- Spreads water from one pump hose to four drip holes above a robot's mop.
- Datum: floor under the robot's centre, z up, mm.
- It sits on a flat ABS floor with its top at z 23. The holes lie on the line y 48.5: 1.8 mm at x ±52 and 1.2 mm at x ±12.
- The hose, 2 mm bore and 4 mm outside, comes down from above at x −60, y 48.5.
- Room: the dust bin's face is at y 52. A rubber duct passes over the middle, x ±31, with its underside at z 28.
- Clean water at low pressure. A leak would reach electronics, and nobody can get at the joint later.
- 100,000 a year.

The floor can serve as the fourth side of the channel, so this piece is only an upside-down trough. ABS matches the floor and can be welded to it ultrasonically all round, which suits a joint that must never be opened.

The trough is 120 mm long and 6 wide, and leaves 0.5 mm to the bin. Its top at z 27 passes under the duct. The channel inside is 3.2 × 2.7 mm, or 8.6 mm². The four holes together have 7.4 mm², a little less than the channel. How evenly they drip has to be tested. The side walls are 1.4 mm, which is also the width of the welding rim. Flat on flat can't be relied on to weld watertight, so the rim carries an energy director: a pointed ridge 0.3 mm high and 0.6 mm wide at its root, unbroken all round the middle of the rim. It reaches down to z 22.7 and melts away in the weld.

A nipple of 3.2 mm with a 1.4 mm bore stands up at x −60, outside the duct. The 2 mm hose has to stretch over it and so grips by itself. Everything opens downward, so the moulding needs no slide.

The model, in CadQuery:

```python
"""Water manifold. A channel welded on the chassis floor over the four outlets."""

import cadquery as cq

DRAFT = 0.6
WATER_Y = 48.5


def oblong(length, width, z):
    return cq.Workplane("XY", origin=(-3, WATER_Y, z)).slot2D(length, width)


def spot(d, z):
    return cq.Workplane("XY", origin=(-60, WATER_Y, z)).circle(d / 2)


manifold = (
    oblong(120, 6, 23).extrude(4, taper=DRAFT)
    .union(spot(3.2, 26).extrude(7, taper=DRAFT))
    .cut(oblong(117.2, 3.2, 23).extrude(2.7))
    .cut(spot(1.4, 24).extrude(10))
)

# energy director, which melts away in the weld
director = (
    oblong(119.2, 5.2, 23).extrude(-0.3, taper=43)
    .cut(oblong(118.56, 4.56, 22.7).extrude(0.3, taper=43))
)

result = manifold.union(director)
```
